- Frames a sprung charging contact in the front of a robot vacuum's dock and gives its leaf a rest.
- Datum: the dock's middle, front −y, mm. The contacts are at x ±29.5, z 72.5.
- Hole in the dock's front: 22 × 12.4 with 4 mm corners. The front is hollow, with a radius of 200, so its face runs slantwise across the hole, from y −8.2 at the edge nearer the dock's middle to y −11.5 at the outer one.
- The contact is a bronze leaf 12 wide. Its nose passes through the frame and moves in and out by about 2 mm.
- At rest the leaf must lie against a stop at y −4.1, with light spring pressure.
- The docked robot comes no nearer than y −15.3.
- 20 V; dust, and fingers from outside.
- 200,000 a year, two to a dock.

The hole's face is slanted, and a flat frame that stands out of it hides the uneven edge. I put its front at y −12.6. It is then proud of the hollow across its whole width, and still 2.7 mm clear of the docked robot.

The back has to be at y −4.1 to stop the leaf, which makes the frame 8.5 mm deep. The leaf rests on the rear edge, so a little more or less spring in the leaf does not change how far the nose stands out.

With walls of 1.3 mm the opening is about 19 × 9.4 mm at its narrow end. The 12 mm leaf moves freely in it, and little room is left round it for a finger.

The frame tapers by 0.6° toward the back. That is the draft for a simple injection mould, and it also leads the piece into its hole, where it is bonded. The outside is 21.8 × 12.2 mm at the front, 0.1 mm smaller than the hole on each side. A front of the hole's full size would leave only about 0.02 mm of play at the dock's face, and nothing but the taper would set the depth. Moulded 0.1 mm too large, such a frame would jam over 3 mm short, where it meets the robot and no longer stops the leaf at y −4.1. With the play, a frame that much too large still slides in. The hole then doesn't stop it, so a jig holds the back at y −4.1 while the bond sets. Plain ABS will do at 20 V.

The part in build123d (millimetres):

```python
"""Contact bezel. The origin is the middle of its front face, and z runs toward its back (the dock's +y)."""

from build123d import *

DRAFT = 0.6
BEZEL = (22, 12.4, 8.5)  # width and height of the dock's hole, depth of the frame
PLAY = 0.1  # on each side in the hole; a jig sets the depth while the bond sets


def join(*solids):
    add(list(solids))


def cut(*solids):
    add(list(solids), mode=Mode.SUBTRACT)


def rounded(shape, corners):
    """Rounds the corners nearest to each (x, y, radius)."""
    for x, y, r in corners:
        shape = shape.fillet_2d(r, [shape.vertices().sort_by_distance((x, y, 0))[0]])
    return shape


def outline(points):
    """A polygon through (x, y) or (x, y, corner radius)."""
    return rounded(Face(Wire.make_polygon([p[:2] for p in points])), [p for p in points if len(p) > 2 and p[2]])


def rect(x0, x1, y0, y1, r=0):
    (x0, x1), (y0, y1) = sorted((x0, x1)), sorted((y0, y1))
    return outline([(x0, y0, r), (x1, y0, r), (x1, y1, r), (x0, y1, r)])


def slab(sketch, z0, z1, draft=DRAFT):
    """Extrudes a sketch that has its true size at z0 and narrows by the draft toward z1."""
    solid = Solid.extrude(Pos(0, 0, z0) * sketch.faces()[0], (0, 0, z1 - z0))
    if not draft:
        return solid
    sides = [f for f in solid.faces() if abs(f.normal_at().Z) < 0.5]
    return solid.draft(sides, Plane((0, 0, z0), z_dir=(0, 0, z1 - z0)), draft)


def bezel(x=0, z=0, inset=0):
    return rect(x - BEZEL[0] / 2 + inset, x + BEZEL[0] / 2 - inset, z - BEZEL[1] / 2 + inset, z + BEZEL[1] / 2 - inset, 4 - inset)


with BuildPart() as frame:
    join(slab(bezel(inset=PLAY), 0, BEZEL[2]))
    cut(slab(bezel(inset=1.4), 0, BEZEL[2]))

result = frame.part
```
